Three of these sheets lie at each end of a servo motor's stator stack, where they centre the aluminium end pieces by spigots 49.96 mm across and 1.2 mm long, which must not touch the toothed sheets beyond. Those toothed sheets are 0.5 mm varnish-coated electrical steel, 55 mm square with corner notches starting 18 mm from the shaft axis, and come from a die with exchangeable punches; every second one stands back 0.15 mm all round, which ribs the stack. The end sheets must match the outline of the full-size ones, since the edges form the motor's splashed outer wall. Measured from the shaft axis, four M3 tie screws pass at (±24, 13.5) and (±13.5, −24) mm, each clamping with about 2 kN, and 3 mm pins pass at (±24, −13.5); 72,000 sheets are needed a year.

The sheet only has to centre, clamp and seal, so it needs no teeth. I keep the neighbours' 0.5 mm electrical steel, M400-50A, because its varnish bonds the whole stack in one bake and the existing die can stamp it. A large bore punch replaces the slot punches, so no new tool is needed.

The bore is 50 mm, 0.04 mm over the spigot. Three sheets make 1.5 mm of depth and leave 0.3 mm beyond the spigot's end. Tie holes are 3.4 mm and pin holes 3.1 mm. The thinnest web, between bore and tie hole, is 0.84 mm; it is only squeezed flat between its neighbours.

The part in build123d (millimetres):

```python
"""End lamination."""

import math
from build123d import *

SIDE = 55
HALF = SIDE / 2
NOTCH = 18  # the corner notches, which let a key reach the mounting screws, begin here
NOTCH_R = 3
EDGE_R = 1.2
STOCK = 0.4  # for castings that share this outline; it has no effect on a sheet
CLEAR = {2.5: 2.9, 3: 3.4}
REGISTER_D = 50
SHEET = 0.5
TEETH, BORE_D, TOOTH_W = 9, 30, 5.5
SLOT_MOUTH, SLOT_NECK, SLOT_IN, SLOT_OUT, SLOT_R, SLOT_FLOOR_R = 2, 15.7, 16.4, 22, 0.6, 1.3
TIE_OUT, TIE_IN = 24, 13.5
TIES = [(TIE_OUT, TIE_IN), (-TIE_OUT, TIE_IN), (TIE_IN, -TIE_OUT), (-TIE_IN, -TIE_OUT)]
STACKING_HOLES = [(TIE_OUT, -TIE_IN), (-TIE_OUT, -TIE_IN)]  # for the pins of the bonding fixture
DOWEL_D = 3
DOWEL_PLAY = 0.1
PEG_R = 22.7
PEG_D = 1.2


def tan(degrees):
    return math.tan(math.radians(degrees))


def polar(radius, degrees):
    return radius * math.cos(math.radians(degrees)), radius * math.sin(math.radians(degrees))


def mirrored(half):
    """The corners of a symmetric outline, from those of its right half."""
    return half + [(-x, y, r) for x, y, r in reversed(half)]


def rounded(corners, plane=Plane.XY):
    """A sketch through corners (x, y, radius)."""
    with BuildSketch() as sketch:
        Polygon(*[c[:2] for c in corners], align=None)
        for x, y, r in corners:
            if r:
                fillet(sketch.vertices().sort_by_distance((x, y, 0))[0], r)
    face = sketch.face()
    return plane * (face if face.normal_at().Z > 0 else -face)


def cross(half=HALF, notch=NOTCH, top=None):
    """The square with notched corners that runs through the motor."""
    top = top or half
    return mirrored([(notch, -half, EDGE_R), (notch, -notch, NOTCH_R), (half, -notch, EDGE_R),
                     (half, notch, EDGE_R), (notch, notch, NOTCH_R), (notch, top, EDGE_R + (top > half) * STOCK * 2)])


TOOTH_ANGLES = [90 + 360 / TEETH * k for k in range(TEETH)]
SLOT_ANGLES = [a + 180 / TEETH for a in TOOTH_ANGLES]
PEGS = [polar(PEG_R, a) for a in TOOTH_ANGLES[::3]]


def slot_half_width(radius):
    """Between the parallel flanks of two teeth."""
    return radius * tan(180 / TEETH) - TOOTH_W / 2 / math.cos(math.pi / TEETH)


def slot_corners():
    """A slot along +x, from its mouth in the bore."""
    half = [(BORE_D / 2 - 1, SLOT_MOUTH / 2, 0), (SLOT_NECK, SLOT_MOUTH / 2, 0.3), (SLOT_IN, slot_half_width(SLOT_IN), SLOT_R), (SLOT_OUT, slot_half_width(SLOT_OUT), SLOT_FLOOR_R)]
    return [(x, -y, r) for x, y, r in half] + half[::-1]


def stator_sheet(back):
    with BuildPart() as sheet:
        with BuildSketch():
            add(rounded(cross(HALF - back, NOTCH - back)))
            Circle(BORE_D / 2, mode=Mode.SUBTRACT)
            with PolarLocations(0, TEETH, SLOT_ANGLES[0]):
                add(rounded(slot_corners()), mode=Mode.SUBTRACT)
            for places, d in ((TIES, CLEAR[3]), (STACKING_HOLES, DOWEL_D + DOWEL_PLAY), (PEGS, PEG_D + 0.1)):
                with Locations(*places):
                    Circle(d / 2, mode=Mode.SUBTRACT)
        extrude(amount=SHEET)
    return sheet.part


with BuildPart() as sheet:
    add(stator_sheet(0))
    Hole(REGISTER_D / 2)

result = sheet.part
```
